Two of these make a hollow ball that a toddler hammers into a toy cube. There are two balls in a set, so we need 800,000 halves a year, all alike.

The ball passes a hole in a stiff plastic wall, 4.4 mm thick. Three flat pads, spaced evenly round the hole, touch a circle of 45.35 mm; between them the hole is 46.5 mm. The ball must rest on the pads by itself and pass at 10 to 30 N, whichever way it lies, then recover its shape. The pads don't give, so the ball has to.

By the toy standards it may not pass a 44.5 mm gauge. It is chewed, dropped from 850 mm and pulled with 90 N, and must never come apart or show a sharp seam. Keep each ball under 15 g.

At 46 mm the ball clears the gauge by 1.5 mm and meets each pad with about 0.33 mm of squeeze. It has to dent by that much and spring back, so I choose LDPE in a shell 1.5 mm thick. By estimate it passes at about 17 N, and at 12 to 24 N near the seam. A ball weighs about 10 g.

Injection-moulded halves hold their size closely, which this fit needs, and a hot plate joins them. The rim is 2.8 mm wide, in three rings. The inner one is a weld rib, 1 mm wide, that stands 0.8 mm past the equator. Next is a trap 1 mm wide and 1 mm deep, and outside it a 0.8 mm lip. Only the ribs melt, and pressing stops when the lips meet, so the ball closes to a true sphere. Each rib gives up 0.8 mm² of section; the trap holds 1 mm², so no bead reaches the surface.

A 90 N pull over 130 mm² of weld is 0.7 MPa.

CAD program (CadQuery, mm):

```python
"""Ball half. Two of them make a closed ball. Their ribs are melted on a hot plate, and pressed together until the lips meet at the equator."""

import cadquery as cq

DEEP_DRAFT = 1
BALL_D, BALL_T = 46, 1.5  # once welded
BALL_MELT, BALL_RIB, BALL_TRAP, BALL_LIP = 0.8, 1, 1, 0.8  # hot-plate joint: each half's melt stock, and the widths across its rim

rib_r = BALL_D / 2 - BALL_LIP - BALL_TRAP
half = cq.Workplane("XY").sphere(BALL_D / 2, angle1=0)

# The trap behind the lip takes the weld's bead, so that none stands on the ball
trap = cq.Workplane("XY").circle(rib_r + BALL_TRAP).extrude(BALL_TRAP)

# The rib stands past the equator by the melt stock
rib = (
    cq.Workplane("XY")
    .workplane(offset=-BALL_MELT)
    .circle(rib_r)
    .extrude(BALL_MELT + BALL_TRAP)
)

# Hollow, with a drafted bore in the thick rim
hollow = (
    cq.Workplane("XY")
    .workplane(offset=-BALL_MELT)
    .circle(rib_r - BALL_RIB)
    .extrude(BALL_D, taper=DEEP_DRAFT)
    .intersect(cq.Workplane("XY").sphere(BALL_D / 2 - BALL_T))
)

result = half.cut(trap).union(rib).cut(hollow)
```
